- Orbiting table of a laboratory shaker; joins drive bearing, guide springs and heat sink. 2,000 a year.
- Datum, in mm: bearing axis, top of the counterweights; x right, y rearward, z up.
- Bearing: 28 across, z 11.5 to 18.5. An 18 mm hub turns below it.
- Heat sink: M4 at ±49/±37, z 51.5. Its fins fill x ±41 down to z 26.
- Two steel counterweights, 0.74 kg each, hang at z 0: M5 at ±40/±28.
- Guide springs: clamped at y ±43.2, x 63 to 78, z −21 to 9; M5 at x 70.5, z −14 and 2.
- A balance disc sweeps a radius of 43 from z 9.5 to 24.5. Round the bearing it is hollow, 38 across, up to z 19.5.
- Earth lead: M4, rear, at x 49, z 19.
- Load: 3.5 kg orbits at 66 m/s², 230 N at the bearing, with a block for 2,000 rpm. Other blocks may run at up to 3,000 rpm: 148 m/s², or 520 N for the same mass.

Seats at four heights must be joined stiffly but lightly, since all of this mass orbits. Seen from the front, they form one constant section, so I saw the part from an aluminium extrusion and machine only seats, holes and the bearing's rib. From solid, a block of 131 × 72.5 × 86 mm, or 2.2 kg, would leave about 0.5 kg.

The floor is 8 mm thick, which gives the counterweights' M5 screws 8 mm of thread and stays 1.5 mm below the balance disc. Two cheeks of 8 mm carry the sink. Their inner faces stand at x ±45, 2 mm outside the disc's sweep. A flange at the right meets the guide springs over nearly their full height.

The middle rib is milled away except for a boss 35 mm across, which clears the disc's hollow by 1.5 mm. It leaves 3.5 mm of wall round the bearing. The 24 mm hole below forms a 2 mm shoulder for the outer ring and passes the hub with 3 mm to spare.

The part in FreeCAD (millimetres):

```python
"""Carrier."""

import FreeCAD as App
import Part
from FreeCAD import Vector

CARRIER_BOND = 19
LEAF_Z, LEAF_FREE, LEAF_H, LEAF_T = 49, 126, 30, 0.8
BAR = 15
STRIP_T = 4
CLAMP_PITCH = 16
CLAMP_TAP = (13, 16)
CLAMP_AT = (LEAF_FREE + BAR) / 2
SIDE_L = LEAF_FREE - 2 * (BAR + LEAF_T)
CARRIER_L = SIDE_L - 2 * STRIP_T
CARRIER_Z, CARRIER_T, CHEEK_X, CHEEK_T, CHEEK_H, CHEEK_TAP = 55, 8, 49, 8, 51.5, (12, 15)
WEIGHT_PITCH = (80, 56)
BEARING_D = 28
BEARING_W = 7
BEARING_LIP = 24
BEARING_Z = 66.5
BEARING_BOSS = 35
BEARING_SEAT = BEARING_D - 0.015
BOSS_TOP = BEARING_Z + BEARING_W - CARRIER_Z
SINK_PITCH = (2 * CHEEK_X, 74)
TAP_DRILL = {4: 3.3, 5: 4.2}


def corners(pitch, z):
    return [Vector(i * pitch[0] / 2, j * pitch[1] / 2, z) for i, j in ((-1, -1), (1, -1), (1, 1), (-1, 1))]


def rod(d, z0, z1):
    """A round boss or hole, d across."""
    return Part.makeCylinder(d / 2, z1 - z0, Vector(0, 0, z0))


def tapped(d, thread, depth, at, into):
    """The thread and its tap drill, from the point at in the direction into."""
    return [
        Part.makeCylinder(d / 2, thread, at, into),
        Part.makeCylinder(TAP_DRILL[d] / 2, depth, at, into),
    ]


PAD_TAP = (9, 11.5)


def carrier_profile():
    """An extruded floor with two cheeks for the sink and a flange for the leaves."""
    left, right, foot = -CHEEK_X - CHEEK_T / 2, CLAMP_AT + BAR / 2, LEAF_Z - LEAF_H / 2 - CARRIER_Z
    inner, outer = CHEEK_X - CHEEK_T / 2, CHEEK_X + CHEEK_T / 2
    points = [
        (left, 0),
        (right - BAR, 0),
        (right - BAR, foot),
        (right, foot),
        (right, CARRIER_T),
        (outer, CARRIER_T),
        (outer, CHEEK_H),
        (inner, CHEEK_H),
        (inner, CARRIER_T),
        (-inner, CARRIER_T),
        (-inner, CHEEK_H),
        (left, CHEEK_H),
    ]
    wire = Part.makePolygon([Vector(x, -CARRIER_L / 2, z) for x, z in points + points[:1]])
    body = Part.Face(wire).extrude(Vector(0, CARRIER_L, 0))
    # all the long edges but those on top of the cheeks
    edges = [e for e in body.Edges if e.BoundBox.YLength > CARRIER_L / 2 and e.CenterOfMass.z < CHEEK_H - 1]
    return body.makeFillet(1, edges)


body = carrier_profile().fuse(rod(BEARING_BOSS, CARRIER_T, BOSS_TOP)).removeSplitter()

# bearing seat, with a 45 degree lead-in
sink = BEARING_D / 2 + 0.5
lead = sink - BEARING_SEAT / 2
body = body.cut(rod(BEARING_LIP, 0, BOSS_TOP))
body = body.cut(rod(BEARING_SEAT, BOSS_TOP - BEARING_W, BOSS_TOP))
body = body.cut(Part.makeCone(BEARING_SEAT / 2, sink, lead, Vector(0, 0, BOSS_TOP - lead)))

holes = [Part.makeCylinder(5 / 2, CARRIER_T, at) for at in corners(WEIGHT_PITCH, 0)]
for at in corners(SINK_PITCH, CHEEK_H):
    holes += tapped(4, *CHEEK_TAP, at, Vector(0, 0, -1))
holes += tapped(4, *PAD_TAP, Vector(CHEEK_X, CARRIER_L / 2, CARRIER_BOND), Vector(0, -1, 0))
for side in (-1, 1):
    for dz in (-CLAMP_PITCH / 2, CLAMP_PITCH / 2):
        at = Vector(CLAMP_AT, side * CARRIER_L / 2, LEAF_Z - CARRIER_Z + dz)
        holes += tapped(5, *CLAMP_TAP, at, Vector(0, -side, 0))
for hole in holes:
    body = body.cut(hole)

result = body.removeSplitter()
Part.show(result)
```
